Our truck's inertial unit must stand 40 mm above its tray, level, and it must move exactly as the tray does. Please design the piece in between.

- The tray is a flat steel sheet, 4 mm thick and 110 mm wide. It has two 5.5 mm holes, 26 mm either side of the datum point.
- The unit weighs 0.9 kg and measures 110 x 110 x 76 mm. It has two M5 threads, 10 mm deep, in its underside, above the tray's holes. Its centre lies 12 mm from the datum, square to the line of the holes.
- Screws can only be put in from below the tray.

Any rocking or ringing of the support shows up as false motion. Dry indoor air, in plain view. 150 a year.

Stiffness and two parallel faces matter here, and a solid block gives both. It is a disc of 84 mm diameter and 40 mm height, turned from 6061-T6 bar with both ends faced. A folded bracket would be lighter, but its thin walls could ring.

The diameter leaves 16 mm of metal between the middle of each screw hole and the edge, and stays inside the tray's 110 mm width. The disc also reaches well past the unit's centre, 12 mm off the datum, so the unit's weight rests inside its support.

Aluminium keeps the block at about 0.6 kg; in steel it would be 1.7 kg, on a 4 mm tray.

Two 5.5 mm holes run right through, 52 mm apart. M5 x 50 screws pass through tray and riser and reach 6 mm into the unit, so one pair clamps all three and the riser needs no threads. The rims have 2 mm chamfers, which hold the white paint better than sharp edges.

CAD program (build123d, mm):

```python
"""Sensor riser."""

from functools import cache
from build123d import *

SIDES = (-1, 1)  # near, far
ON_BASE = (Align.CENTER, Align.CENTER, Align.MIN)
CLEAR = {3: 3.4, 4: 4.5, 5: 5.5, 6: 6.6, 8: 9, 10: 11, 12: 13.5, 14: 15}
RISER_D = 84
RISER_H = 40
RISER_SCREW = 26


def disc(diameter, z0, z1, at=(0, 0), mode=Mode.ADD):
    with Locations((*at, z0)):
        Cylinder(diameter / 2, z1 - z0, align=ON_BASE, mode=mode)


def drill(diameter, depth, places, point=False):
    """Holes down the z axis of each place; a blind one ends in the drill's point."""
    with Locations(*places):
        Cylinder(diameter / 2, depth, align=(Align.CENTER, Align.CENTER, Align.MAX), mode=Mode.SUBTRACT)
        if point:
            with Locations((0, 0, -depth)):
                Cone(0, diameter / 2, 0.3 * diameter, align=(Align.CENTER, Align.CENTER, Align.MAX), mode=Mode.SUBTRACT)


RISER_SCREWS = [(0, s * RISER_SCREW) for s in SIDES]


@cache
def make_sensor_riser():
    with BuildPart() as riser:
        disc(RISER_D, 0, RISER_H)
        chamfer(riser.edges().filter_by(GeomType.CIRCLE), 2)
        drill(CLEAR[5], RISER_H, [(x, y, RISER_H) for x, y in RISER_SCREWS])
    return riser.part


result = make_sensor_riser()
```
